At the back of a 40 mm square servo motor, this part carries the rear bearing (24 N across, up to 31 N along) and the resolver. Measured back from its joint face, it centres in a 35 H7 bore open for 4.4 mm ahead, up to the winding's pins at 15.6 mm radius, and holds a 15 × 5 mm bearing from −1 mm with a 1.8 mm spring washer behind, and a resolver whose 22 mm collar, 2.5 mm thick, starts at 7 mm and is clamped by three M2 cleats at 13.2 mm radius, where a fourth M2 screw holds the earth lug; M2 screws at ±17.1, ±11.3 mm and a 2 mm dowel at 11, −17.3 mm fix it, and a cover with a 32.4 mm lip closes it at 18.3 mm with M2 screws at ±11.3, ±17.7 mm. Five stator leads arrive near the top, all twelve leave upwards through a 10 mm grommet hole at 8 mm, a connector sits there on M2 screws at ±8.5, 16.4 mm, and 10,000 are built a year.

Bearing and resolver share one 4.5 mm plate across the middle of an A380 die casting. The bearing seat is 6.8 mm deep, for 5 mm of bearing and 1.8 mm of washer. It leaves a 1.2 mm floor before the resolver's seat on the other side.

A 34.96 mm spigot centres the part. It has a groove for a 1 mm O-ring and is turned along with the bearing seat. The resolver's collar stands 0.5 mm proud of the plate, and a ledge round the cavity is level with it, so each cleat bridges from one to the other and presses the collar down.

The stator's leads pass through a curved slot, 3 mm wide and 40 degrees long between the centres of its round ends, at 13.3 mm radius. The ring round the bearing's hub is cored out and gives them room. The two full lower corners are cored from behind, which avoids thick lumps of metal. At the upper corners the screws clamp a 2 mm lug.

CAD program (CadQuery, mm):

```python
"""End bell.

The joint face is z = 0 and z points ahead, to the shaft end, so what lies back from the joint has a negative z; y is up.
A size that ends in _Z is counted from the motor's mounting face, 47.5 mm ahead of the joint.
"""

from math import cos, radians, sin, tan
import cadquery as cq

FRAME = 40
HALF = FRAME / 2
DRAFT, CORE_DRAFT = 1.5, 3
EDGE_R, LEAD_IN, SEAM = 0.7, 0.3, 0.15
HOUSING_L, BELL_L = 47.5, 18.3
NOTCH, NOTCH_R = 13.4, 0.9
BELL_Z = -HOUSING_L
LUG_T, LEDGE, BELL_ROUND_R, BELL_CORNER_R = 2, 9.3, 19.2, 5
POCKET_X, POCKET_R, POCKET_L = 14.9, 2, 11
LOWER_NOTCH_L = 3.2
M2 = 2
M2_PITCH = 0.4
M2_CLEAR = 2.4
M2_COUNTERBORE = 4.2
M2_THREAD_L, M2_DRILL_L = 5, 6.2
FOOT_THREAD_L = 8  # right through the wall, so that no screw meets a run-out; thread locker seals them
BELL_SCREW_X, BELL_SCREW_Y = 17.1, 11.3
LOWER_SEAT = 4  # the lower pair lies in counterbores
COVER_SCREW_X, COVER_SCREW_Y = 11.3, 17.7
FOOT_SCREW_X = 9.9
FOOT_SCREW_Y = 8.5
DOWEL_AT = (11, -17.3)
DOWEL_SLIP_D, DOWEL_SLIP_L, DOWEL_DRILL_D, DOWEL_DRILL_L = 2.05, 3, 1.8, 4.5
REAR_BEARING = (6, 15, 5)
REAR_BEARING_Z = -51.5
WAVE_FITTED = 1.8
SPIGOT_D, SPIGOT_L, SPIGOT_BORE, SPIGOT_FLARE = 34.96, 4, 31, 1  # f7 in the H7 stator bore
SEAL_GROOVE_D, SEAL_GROOVE_W, SEAL_GROOVE_AT = 33.4, 1.3, 0.6
BELL_HUB_D, BELL_HUB_AT = 18.6, REAR_BEARING_Z + REAR_BEARING[2] - BELL_Z
PLATE_FRONT, PLATE_BACK, PLATE_HOLE_D = -4.5, -9, 10.5
WAVE_FLOOR = REAR_BEARING_Z - WAVE_FITTED - BELL_Z
CAVITY_D = 32.6
HEEL_STEP_D, HEEL_STEP_H = 30.8, 0.5  # the cleats' heels stand on it, level with the resolver's collar
CORE_PIN_X, CORE_PIN_Y, CORE_PIN_D, CORE_PIN_FLOOR = 15.6, 14.6, 4.8, -5.5
LEAD_HOLE_D, LEAD_HOLE_AT, LEAD_HOLE_FLOOR = 10, -8, 12
LEAD_SLOT_R, LEAD_SLOT_W, LEAD_SLOT_SPAN, LEAD_SLOT_OVER = 13.3, 3, 40, 0.6  # through the plate, where the stator's leads arrive
PLATE_SCREW_R, CLEAT_ANGLES, EARTH_ANGLE = 13.2, (30, 150, 270), 205
RESOLVER_COLLAR_T = 2.5
RESOLVER_SEAT_D = 22
RESOLVER_FLOOR = PLATE_BACK - HEEL_STEP_H + RESOLVER_COLLAR_T  # the stator's face lies on it, and its collar stands proud of the plate
SWIVEL_Z = -54


def slope(angle):
    return tan(radians(angle))


def polar(r, angle):
    return r * cos(radians(angle)), r * sin(radians(angle))


def corners(x, y):
    return [(-x, y), (x, y), (x, -y), (-x, -y)]


def turned(points):
    """The solid of an outline (r, z) turned about z."""
    return cq.Workplane("XZ").polyline(points).close().revolve(360, (0, 0, 0), (0, 1, 0))


def creases(part, within):
    """The edges that pass the test within, and where two faces meet at an angle."""
    found = []
    for edge in part.edges().vals():
        middle = edge.positionAt(0.5)
        if within(middle):
            first, second = [f for f in part.faces().vals() if any(edge.isSame(e) for e in f.Edges())]
            if first.normalAt(middle).getAngle(second.normalAt(middle)) > radians(25):
                found.append(edge)
    return part.newObject(found)


def corner_cut(x, y, radius, back, front, end_r=0, seat=False):
    """What a slide takes out of the corner beyond x and y, drafted for a pull along x; a screw's seat in front stays square."""
    far = HALF + 4
    lean, over = (HALF - x) * slope(DRAFT), (far - HALF) * slope(DRAFT)
    side = (
        cq.Workplane("XZ")
        .polyline([(x, back + lean), (far, back - over), (far, front + over * (not seat)), (x, front - lean * (not seat))])
        .close()
        .extrude(-far)
    )
    cut = (
        cq.Workplane("XY", origin=(0, 0, back - 1))
        .polyline([(x, y), (far, y - lean - over), (far, far), (x, far)])
        .close()
        .extrude(front - back + 2)
        .edges("|Z")
        .edges(cq.selectors.NearestToPointSelector((0, 0, (back + front) / 2)))
        .fillet(radius)
        .intersect(side)
    )
    if end_r:
        cut = (
            cut.faces("<Z")
            .edges()
            .filter(lambda e: max(e.Center().x, e.Center().y) < far - 0.1)
            .fillet(end_r)
        )
    return cut


def blind_hole(d, depth, drill_d, drill_depth):
    """A tapped or reamed hole that runs down from z = 0, then its drilled hole and the drill's point."""
    core = drill_d / 2
    return turned([(0, 0), (d / 2, 0), (d / 2, -depth), (core, -depth), (core, -drill_depth), (0, -drill_depth - core / slope(70))])


def blind_m2():
    return blind_hole(M2, M2_THREAD_L, M2 - M2_PITCH, M2_DRILL_L)


def top_face(z):
    """The motor's top face, with its origin over station z."""
    return cq.Workplane(cq.Plane(origin=(0, HALF, z), xDir=(1, 0, 0), normal=(0, 1, 0)))


def bell_form(stock=0):
    """The end bell's outside as the slides form it, with stock on both end faces."""
    back = -BELL_L - stock
    block = cq.Workplane("XY", origin=(0, 0, back)).box(HALF, HALF, BELL_L + 2 * stock, centered=False)
    waist = (
        corner_cut(NOTCH, LEDGE, NOTCH_R, back - 2, -LUG_T, seat=True)
        .cut(cq.Workplane("XY").cylinder(2 * FRAME, BELL_ROUND_R))
        .faces("%CYLINDER")
        .edges("|Z")
        .edges(">Y")
        .fillet(NOTCH_R)
    )
    upper = (
        block.cut(corner_cut(NOTCH, NOTCH, NOTCH_R, back - 2, 2))
        .cut(waist)
        .cut(corner_cut(POCKET_X, LEDGE + (NOTCH - POCKET_X) * slope(DRAFT), POCKET_R, -POCKET_L, -LUG_T, seat=True))
    )
    upper = creases(
        upper, lambda p: min(p.x, p.y) > 1 and max(p.x, p.y) > HALF - 0.01 and -BELL_L + 1 < p.z < -0.3
    ).fillet(EDGE_R)
    lower = (
        block.edges("|Z and >X and >Y")
        .fillet(BELL_CORNER_R)
        .cut(corner_cut(NOTCH, NOTCH, NOTCH_R, -LOWER_NOTCH_L, 3, EDGE_R))
    )
    lower = creases(lower, lambda p: min(p.x, p.y) > 1 and -BELL_L + 1 < p.z < -0.3).fillet(EDGE_R)
    form = upper.union(lower.mirror("XZ"))
    return form.union(form.mirror("YZ"))


def bell_coring(top=SPIGOT_L):
    """The ring that is cored out round the rear bearing's hub; the leads run in it."""
    ring = turned([
        (BELL_HUB_D / 2 - (top - BELL_HUB_AT) * slope(CORE_DRAFT), top),
        (BELL_HUB_D / 2 + (BELL_HUB_AT - PLATE_FRONT) * slope(CORE_DRAFT), PLATE_FRONT),
        (SPIGOT_BORE / 2 - (SPIGOT_L - PLATE_FRONT) * slope(CORE_DRAFT), PLATE_FRONT),
        (SPIGOT_BORE / 2 + (top - SPIGOT_L) * slope(CORE_DRAFT), top)])
    return ring.faces("<Z").edges().fillet(0.8)


def bell_core_pins():
    """What is cored out of the two full corners, from behind."""
    return (
        cq.Workplane("XY", origin=(0, 0, -BELL_L))
        .pushPoints(corners(CORE_PIN_X, CORE_PIN_Y)[2:])
        .circle(CORE_PIN_D / 2)
        .extrude(CORE_PIN_FLOOR + BELL_L, taper=CORE_DRAFT - 1)
        .faces(">Z")
        .edges()
        .fillet(0.8)
    )


def plate_screws():
    return [polar(PLATE_SCREW_R, angle) for angle in (*CLEAT_ANGLES, EARTH_ANGLE)]


def drills(points, d, z, depth):
    """Plain round cuts that run down from z."""
    return cq.Workplane("XY", origin=(0, 0, z)).pushPoints(points).circle(d / 2).extrude(-depth)


spigot, groove, seat, cavity = SPIGOT_D / 2, SEAL_GROOVE_D / 2, REAR_BEARING[1] / 2, CAVITY_D / 2
resolver, floor, step, flare = RESOLVER_SEAT_D / 2, RESOLVER_FLOOR, PLATE_BACK - HEEL_STEP_H, SPIGOT_BORE / 2 + SPIGOT_FLARE
upper, lower = corners(BELL_SCREW_X, BELL_SCREW_Y)[:2], corners(BELL_SCREW_X, BELL_SCREW_Y)[2:]

# Spigot with its O-ring groove, flared inside to clear the winding's pins, and the bearing's hub
bell = bell_form().union(turned([
    (0, 0), (spigot, 0), (spigot, SEAL_GROOVE_AT), (groove, SEAL_GROOVE_AT), (groove, SEAL_GROOVE_AT + SEAL_GROOVE_W),
    (spigot, SEAL_GROOVE_AT + SEAL_GROOVE_W), (spigot, SPIGOT_L - LEAD_IN), (spigot - LEAD_IN, SPIGOT_L),
    (flare, SPIGOT_L), (flare - SPIGOT_L + BELL_HUB_AT, BELL_HUB_AT), (0, BELL_HUB_AT)]))
bell = bell.cut(bell_coring()).cut(bell_core_pins())

# Bearing seat, resolver seat and resolver cavity
bell = bell.cut(turned([
    (0, BELL_HUB_AT), (seat + LEAD_IN, BELL_HUB_AT), (seat, BELL_HUB_AT - LEAD_IN), (seat, WAVE_FLOOR),
    (PLATE_HOLE_D / 2, WAVE_FLOOR), (PLATE_HOLE_D / 2, floor), (resolver, floor), (resolver, PLATE_BACK + SEAM),
    (resolver + SEAM, PLATE_BACK), (HEEL_STEP_D / 2, PLATE_BACK), (HEEL_STEP_D / 2, step), (cavity, step),
    (cavity, -BELL_L + SEAM), (cavity + SEAM, -BELL_L), (0, -BELL_L)]))

bell = (
    bell.cut(blind_hole(DOWEL_SLIP_D, DOWEL_SLIP_L, DOWEL_DRILL_D, DOWEL_DRILL_L).translate((*DOWEL_AT, 0)))
    .cut(drills(upper, M2_CLEAR, 0, LUG_T + 1))
    .cut(drills(lower, M2_CLEAR, 0, LOWER_SEAT + 1))
    .cut(drills(lower, M2_COUNTERBORE, -LOWER_SEAT, BELL_L))
    .cut(drills(plate_screws(), M2, PLATE_FRONT + 0.5, PLATE_FRONT - PLATE_BACK + 1))
)
cover_hole = blind_m2().rotate((0, 0, 0), (1, 0, 0), 180)
for x, y in corners(COVER_SCREW_X, COVER_SCREW_Y):
    bell = bell.cut(cover_hole.translate((x, y, -BELL_L)))

# The leads' way through the plate and up, and the connector's rear screws
inner, outer = LEAD_SLOT_R - LEAD_SLOT_W / 2, LEAD_SLOT_R + LEAD_SLOT_W / 2
start, end = 90 - LEAD_SLOT_SPAN / 2, 90 + LEAD_SLOT_SPAN / 2
lead_slot = (
    cq.Workplane("XY", origin=(0, 0, PLATE_BACK))
    .moveTo(*polar(outer, start))
    .threePointArc(polar(outer, 90), polar(outer, end))
    .tangentArcPoint(polar(inner, end), relative=False)
    .threePointArc(polar(inner, 90), polar(inner, start))
    .tangentArcPoint(polar(outer, start), relative=False)
    .close()
    .extrude(PLATE_FRONT - PLATE_BACK + LEAD_SLOT_OVER)
)
bell = (
    bell.cut(lead_slot)
    .copyWorkplane(top_face(LEAD_HOLE_AT))
    .pushPoints([(0, 0)])
    .cskHole(LEAD_HOLE_D, LEAD_HOLE_D + 2 * SEAM, 90, depth=HALF - LEAD_HOLE_FLOOR)
    .copyWorkplane(top_face(SWIVEL_Z - FOOT_SCREW_X - BELL_Z))
    .pushPoints([(-FOOT_SCREW_Y, 0), (FOOT_SCREW_Y, 0)])
    .hole(M2, FOOT_THREAD_L)
)

result = bell
```
